Two level 30 mm aluminium frame tubes, splayed 8.9 degrees each, need a cross member that also carries the front of a paint can holder; with the datum midway between the tubes at axis height, their axes lie 198 mm to either side. The holder's flat front wall leans forward 10 degrees and lies against the member's rear face, with M5 screws 14 and 144 mm right of the datum and 5 mm below it, while a 3 mm partition cut to suit stands on the member 25 mm to the left. A full can brings 140 N, other mounts keep the holder from tipping, and a handle tube on each rail leaves 10 mm ahead of the holder's wall; 400 a year, for outdoor use.

With only 10 mm between the holder's wall and the handle tubes, a flat plate on edge suits better than a tube. It is laser-cut from 5 mm 5052-H32, leans 10 degrees with the holder, and leaves 5 mm to the handle for welding.

The plate is 38 mm high. The can's 140 N, acting 79 mm off centre between the rails, bends it with 11.7 Nm. The section is 5 × 38² / 6 = 1,203 mm³, so the stress is about 10 MPa.

Each end has a round notch of 32.2 mm diameter for the 30 mm rail. The rail crosses the plate at an angle and shifts 0.8 mm sideways within its thickness, so a close notch would foul. The two M5 threads are tapped straight into the plate at mid-height, and masked when the frame is coated.

CAD program (CadQuery, mm):

```python
"""Rear beam. Joins the rails behind the handle and carries the can holder.

x to the left, y to the rear, z up; the brief's datum, midway between the rails' axes, lies at (0, -165, 195)."""

import math
import cadquery as cq


def sin(degrees):
    return math.sin(math.radians(degrees))


def cos(degrees):
    return math.cos(math.radians(degrees))


def tan(degrees):
    return math.tan(math.radians(degrees))


LEFT, RIGHT = SIDES = (1, -1)
EX = cq.Vector(1, 0, 0)
LEAN = 10  # the can holder and the beam lean forward by this
UPWARD, REARWARD = cq.Vector(0, -sin(LEAN), cos(LEAN)), cq.Vector(0, cos(LEAN), sin(LEAN))
LUG = 5
TUBE = 30
RAIL_Z, NOSE_X, NOSE_Y = 195, 115, -695
HOOP_X = 222
HOOP_Y = -10
RAIL_SPLAY = math.degrees(math.atan2(HOOP_X - NOSE_X, HOOP_Y - NOSE_Y))


def rail_point(y, side=LEFT):
    return cq.Vector(side * (NOSE_X + (y - NOSE_Y) * tan(RAIL_SPLAY)), y, RAIL_Z)


CAN = cq.Plane((-83, -36, 165), xDir=EX, normal=UPWARD)
HOLDER_L = 246
HOLDER = cq.Plane(CAN.toWorldCoords((4, 4, 0)), xDir=EX, normal=UPWARD)
BEAM_Z, BEAM_H = 190, 38
BEAM = cq.Plane(HOLDER.toWorldCoords((-HOLDER.origin.x, -HOLDER_L / 2, 0)), xDir=EX, normal=REARWARD * -1)
BEAM_V = (BEAM_Z - BEAM.origin.z) / cos(LEAN)
BEAM_SCREWS = [(HOLDER.origin.x + x, BEAM_V) for x in (-65, 65)]


def pins(points, diameter):
    """Round cutters through the beam at points in its own coordinates."""
    return cq.Workplane(BEAM).pushPoints(points).circle(diameter / 2).extrude(9, both=True)


y = BEAM.origin.y - (RAIL_Z - BEAM.origin.z) * tan(LEAN) - LUG / 2
rail = BEAM.toLocalCoords(rail_point(y))
x, v = rail.x, rail.y

result = (
    cq.Workplane(BEAM)
    .center(0, BEAM_V)
    .rect(2 * (x - 8), BEAM_H)
    .extrude(LUG)
    .cut(pins([(side * x, v) for side in SIDES], TUBE + 2.2))
    .cut(pins(BEAM_SCREWS, 5))
)
```
